- Two of these anchor the hold-down strap of an 8.2 kg battery inside a robot's sealed hull, one on each side of the battery.
- It stands on the hull's floor, a 2 mm mild steel sheet that must not be pierced.
- The strap's foot lies on top: 2 mm thick, 60 mm long, with two 6.6 mm holes 32 mm apart for M6 x 12 screws. The holes lie 127 mm from the hull's centre line.
- Room: from the battery's side at 112 mm to the hull's wall at 157 mm from the centre line.
- Load: 120 N upward each, from a 3 g jolt.
- The battery comes out for service, so the screws are undone now and then.
- Yearly need: 100.

This part has to give two M6 screws enough thread above a floor that stays whole.

A piece of 20 x 12 mm flat steel bar, sawn to 60 mm, does it. The length matches the strap's foot. Each screw passes 2 mm of strap and goes 10 mm into the bar, so the 12 mm height leaves 2 mm below its tip. The two M6 holes can therefore go right through the bar, which is easier to tap than a blind hole, and the floor closes them.

S235 welds to the floor and is coated with the hull. Steel threads also stand repeated undoing. At 20 mm wide, with its holes in the middle, the bar reaches from 117 to 137 mm. That clears the battery by 5 mm and leaves 20 mm to the wall for the welding torch.

The part in CadQuery (millimetres):

```python
"""Bearer. z = 0 is the hull's floor; y = 0 is the bar's own middle, 127 mm from the hull's centre line."""

import cadquery as cq

BEARER = (60, 20, 12)
BEARER_PITCH = 32

bearer = (
    cq.Workplane("XY")
    .box(*BEARER, centered=(True, True, False))
    .faces(">Z")
    .workplane(origin=(0, 0, 0))
    .rarray(BEARER_PITCH, 1, 2, 1)
    .hole(6)
)

result = bearer
```
